- Covers the breaker's hose on the right of a demolition robot's arm, near its front joint.
- Datum: the arm's rear pin; x from the middle, y along the arm, z up.
- The arm's side wall lies at x = 92 and has two M8 threads, at (y, z) = (940, 62) and (1040, 62).
- From y = 1,077 on, the wall reaches up only to z = 82.
- The front joint at (1200, 30) has a boss 72 mm across, with a bolted cap that must stay in reach of a spanner.
- A 19 mm hose runs at x = 134, z = 99, from y = 920 to 1,210, and moves a little.
- Rubble falls from above and from the side.
- 200 a year.

The hose needs a roof and an outer edge, but must stay open below so that grit falls out. A single bent sheet does this: a flange on the arm, a flat roof 62 mm wide at z = 125, and a lip that slopes down outside the hose to z = 95. The roof's underside leaves 12 mm above the hose for its movement.

The wing is 290 mm long, to cover the whole run. Both threads lie in its rear half, so the front 170 mm stands free. For that reason the sheet is 4 mm thick, and the lip and the remaining strip of flange stiffen the roof along its length. S235 is enough, as a dented wing still does its job and is quickly changed.

The flange is cut away on a slant from y = 1,070, up to z = 93. That keeps it clear of the joint's boss and leaves the cap's bolt open to a spanner.

CAD program (CadQuery, mm):

```python
"""Hose wing right."""

from math import atan2, hypot, tan
import cadquery as cq

CLEAR = {3: 3.4, 4: 4.5, 5: 5.5, 6: 6.6, 8: 9, 10: 11, 12: 13.5, 16: 17.5}
ARM2_W = 184
SHIELD_T = 4
WING_YS = (920, 1210)
WING_TOP = 125
WING_REACH = 62
WING_SCREWS = [(940, 62), (1040, 62)]

half, (y0, y1) = ARM2_W / 2, WING_YS
lip_x, lip_z = 16, 30
lip = hypot(lip_x, lip_z)
bend = atan2(lip_z, lip_x)

# The section of the bent sheet, with sharp corners
section = [
    (half + WING_REACH + lip_x, WING_TOP - lip_z),
    (half + WING_REACH, WING_TOP),
    (half, WING_TOP),
    (half, 44),
    (half + SHIELD_T, 44),
    (half + SHIELD_T, WING_TOP - SHIELD_T),
    (half + WING_REACH - SHIELD_T * tan(bend / 2), WING_TOP - SHIELD_T),
    (
        half + WING_REACH + lip_x - SHIELD_T * lip_z / lip,
        WING_TOP - lip_z - SHIELD_T * lip_x / lip,
    ),
]

wing = cq.Workplane("XZ", origin=(0, y1, 0)).polyline(section).close().extrude(y1 - y0)

# Bends: inside radius, then outside radius
wing = (
    wing.edges("|Y")
    .filter(lambda e: abs(e.Center().z - (WING_TOP - SHIELD_T)) < 0.01)
    .fillet(SHIELD_T)
)
wing = (
    wing.edges("|Y")
    .filter(lambda e: abs(e.Center().z - WING_TOP) < 0.01)
    .filter(lambda e: e.Center().x < half + 0.01 or e.Center().x > half + WING_REACH - 0.01)
    .fillet(2 * SHIELD_T)
)

relief = (
    cq.Workplane("YZ")
    .polyline([(y0 + 150, 40), (y1 + 1, 40), (y1 + 1, WING_TOP - 32), (y0 + 190, WING_TOP - 32)])
    .close()
    .extrude(half + 10)
)
screws = cq.Workplane("YZ").pushPoints(WING_SCREWS).circle(CLEAR[8] / 2).extrude(half + 10)

result = wing.cut(relief).cut(screws)
```
